We need the rear wall of the cutting chamber on a remote-controlled rotary mower. It has to stop stones that leave the blades at up to 86 m/s from flying out level at the back.

Take the crankshaft axis and the deck's flat underside as datum. The blades sweep a radius of 275 mm, and the lowest rotating part is 93 mm below the deck. The deck's skirts have their inner faces 282 mm to either side of the axis and reach 97 mm down. The folds between deck and skirts have an inside radius of 3 mm. A cross rib begins 300 mm behind the axis. Two engine bearers, 50 mm deep, run back from the front and need something to end on, 106 to 111 mm either side of the axis.

Everything around it is welded mild steel. Wet grass and grit are constant. 400 a year.

The wall has to sit between the blades at 275 mm and the rib at 300. An arc about the crankshaft does this with an even gap: its inner radius is 286, which leaves 11 mm to the blade tips and 11 to the rib.

I make it from 3.04 mm S235, which welds readily to its neighbours. A 20 g stone at 86 m/s brings 74 J, so the thickness must be proved by a throw test. The blank is laser cut and then rolled.

The arc spans 154 degrees and ends 0.2 mm short of each skirt, a gap that a weld closes. It is 97 mm deep, level with the skirts and 4 mm below the lowest rotating part. The two upper corners are notched, 3.5 mm deep over 2.5 degrees, because a square corner would foul the deck's folds. The bearers butt against the inner face.

The part in CadQuery (millimetres):

```python
"""Baffle. Shuts the cutter's chamber at the rear, from skirt to skirt; its top edge lies on z = 0."""

import math
import cadquery as cq

DECK_T = 3.04
DECK_W = 570
SKIRT_H = 100
WELD_GAP = 0.2
BAFFLE_R, BAFFLE_H = 286, SKIRT_H - DECK_T  # as deep as the skirts
BAFFLE_ARC = 2 * math.degrees(math.asin((DECK_W / 2 - DECK_T - WELD_GAP) / (BAFFLE_R + DECK_T)))  # from skirt to skirt
BAFFLE_NOTCH = (2.5, 3.5)  # degrees and depth at each top corner, clear of the deck's folds


def curved_plate(short, top):
    return (
        cq.Workplane("XZ")
        .moveTo(BAFFLE_R, -BAFFLE_H)
        .rect(DECK_T, BAFFLE_H + top, centered=False)
        .revolve(BAFFLE_ARC - 2 * short, (0, 0, 0), (0, 1, 0))
        .rotate((0, 0, 0), (0, 0, 1), 90 - BAFFLE_ARC / 2 + short)
    )


baffle = curved_plate(0, -BAFFLE_NOTCH[1]).union(curved_plate(BAFFLE_NOTCH[0], 0))

result = baffle
```
